- Inner ring of a tapered roller bearing: carries 17 rollers on a gear shaft, guides them and keeps them from sliding off.
- Datum: back face, z = 0. Width 25.4 mm.
- Bore 47.625 mm, +0.013/0, pressed on a shaft that is 0.02 to 0.07 mm larger; 63 mm shoulder at z = 0, fillet up to 3.5 mm.
- Rollers: half-angle 2.5°, axes at 17.5° to the shaft, all pointing to an apex on the axis at z = 122. Ends 104.3 and 122.8 mm from the apex; corners 0.8 mm; large end spherical, R104.
- Cage: 60 mm bore from z = 24.7 to 26.2; must not be touched.
- Assembly: the ring enters front first, while the rollers' small ends are held open to a radius of 28.36 mm. Afterwards they can lift about 0.8 mm.
- Worst roller: 4.1 kN on the flank, 360 N toward its large end.
- Gear oil, 120 °C. 200,000 a year.

The rollers' axes and half-angle fix the raceway: 17.5 − 2.5 = 15 degrees, through the apex.

The press fit can stretch the bore to about 300 MPa, so I want a tough core under a hard skin: 16MnCr5, forged, turned, carburised and ground.

A large rib, 68.5 mm across, takes the 360 N. Its face is a cone 15.4 degrees off flat that touches the spherical ends at a radius of 33.3 mm, inside its land.

The small rib has a narrow choice. Seated rollers reach in to a radius of 27.2 mm and can lift 0.8 mm, yet the rib must pass 28.36 mm at assembly. I make it 28.25 mm, with a 0.8 mm rounded edge to lead in. It stands about 0.35 mm clear of the running rollers.

Reliefs with 0.5 mm radii let the grinding wheel run out at both ribs. The raceway still runs past both ends of the flanks. The back bore corner is 3.5 mm, equal to the largest fillet.

The model, in FreeCAD:

```python
"""Cone."""

from math import cos, radians, sin, tan

import FreeCAD as App
import Part
from FreeCAD import Vector

BORE = 47.625
WIDTH = 25.4  # of the cone, and of the whole bearing
SHAFT_FILLET = 3.5
APEX = 122  # height over the cone's back face
CUP_ANGLE = 20
CONE_ANGLE = 15
ROLLER_TILT = (CUP_ANGLE + CONE_ANGLE) / 2
ROLLER_LENGTH = 18.5
LARGE_END = 122.8  # from the apex
SMALL_END = LARGE_END - ROLLER_LENGTH
END_RADIUS = 104  # spherical large end
BORE_CHAMFER = 0.6
SMALL_RIB_D = 56.5  # stands 1.1 over the rollers' small ends, and keeps them on the cone
SMALL_RIB_EDGE = 0.8  # leads the cone into the rollers
SMALL_RIB_GAP = 0.3  # to the rollers
LARGE_RIB_D, LARGE_RIB_EDGE = 68.5, 0.4
RIB_ANGLE = 15.4  # the large rib's face is a shallow cone, tangent to the roller ends
RELIEF_ANGLE, RELIEF_RADIUS = 30, 0.5  # grinding relief at the foot of each rib
SMALL_RELIEF, LARGE_RELIEF = 1, 0.75  # their widths on the raceway, which runs past the rollers' flanks
RIB_FOOT_D = 65.3  # where the relief comes out of the large rib's face
SMALL_RIB = SMALL_END - SMALL_RIB_GAP  # the ribs' faces, from the apex
LARGE_RIB = END_RADIUS + (LARGE_END - END_RADIUS) * cos(radians(ROLLER_TILT - RIB_ANGLE))


def from_apex(angle, along, out=0):
    """(r, z) of a point so far along a line from the apex, and so far out from that line."""
    a = radians(angle)
    return along * sin(a) + out * cos(a), APEX - along * cos(a) + out * sin(a)


def rib_point(angle, along, r):
    """(r, z) on a rib's face, which stands square to a line from the apex."""
    r0, z0 = from_apex(angle, along)
    return r, z0 + (r - r0) * tan(radians(angle))


def fillet(before, corner, after, radius):
    """Start, middle and end of the arc that rounds a corner."""
    u = (before - corner).normalize()
    v = (after - corner).normalize()
    half = u.getAngle(v) / 2
    setback = radius / tan(half)
    middle = corner + (u + v).normalize() * (radius / sin(half) - radius)
    return corner + u * setback, middle, corner + v * setback


def cone_track():
    """(r, z) from the small rib's tip through relief, raceway and relief to the large rib's tip."""
    race_end = from_apex(CONE_ANGLE, LARGE_RIB - LARGE_RELIEF)
    foot = rib_point(RIB_ANGLE, LARGE_RIB, RIB_FOOT_D / 2)
    return [
        rib_point(CONE_ANGLE, SMALL_RIB, SMALL_RIB_D / 2),
        from_apex(CONE_ANGLE, SMALL_RIB, -SMALL_RELIEF * tan(radians(RELIEF_ANGLE))),
        from_apex(CONE_ANGLE, SMALL_RIB + SMALL_RELIEF),
        race_end,
        (race_end[0], foot[1] - (foot[0] - race_end[0]) * tan(radians(RIB_ANGLE + RELIEF_ANGLE))),
        foot,
        rib_point(RIB_ANGLE, LARGE_RIB, LARGE_RIB_D / 2),
    ]


_, small_relief, _, _, large_relief, _, large_tip = track = cone_track()
front_out = (SMALL_RIB_D / 2, WIDTH)
back_in, back_out = (BORE / 2, 0), (LARGE_RIB_D / 2, 0)
chamfer_bore, chamfer_front = (BORE / 2, WIDTH - BORE_CHAMFER), (BORE / 2 + BORE_CHAMFER, WIDTH)

outline = [chamfer_bore, back_in, back_out, *reversed(track), front_out, chamfer_front]
radii = {
    back_in: SHAFT_FILLET,
    small_relief: RELIEF_RADIUS,
    large_relief: RELIEF_RADIUS,
    back_out: LARGE_RIB_EDGE,
    large_tip: LARGE_RIB_EDGE,
    front_out: SMALL_RIB_EDGE,
}

points = [Vector(r, 0, z) for r, z in outline]
edges = []
last = points[0]
for i in range(1, len(points)):
    if outline[i] in radii:
        start, middle, end = fillet(points[i - 1], points[i], points[i + 1], radii[outline[i]])
        edges.append(Part.LineSegment(last, start).toShape())
        edges.append(Part.Arc(start, middle, end).toShape())
        last = end
    else:
        edges.append(Part.LineSegment(last, points[i]).toShape())
        last = points[i]
edges.append(Part.LineSegment(last, points[0]).toShape())

section = Part.Face(Part.Wire(edges))
result = section.revolve(Vector(0, 0, 0), Vector(0, 0, 1), 360)
Part.show(result)
```
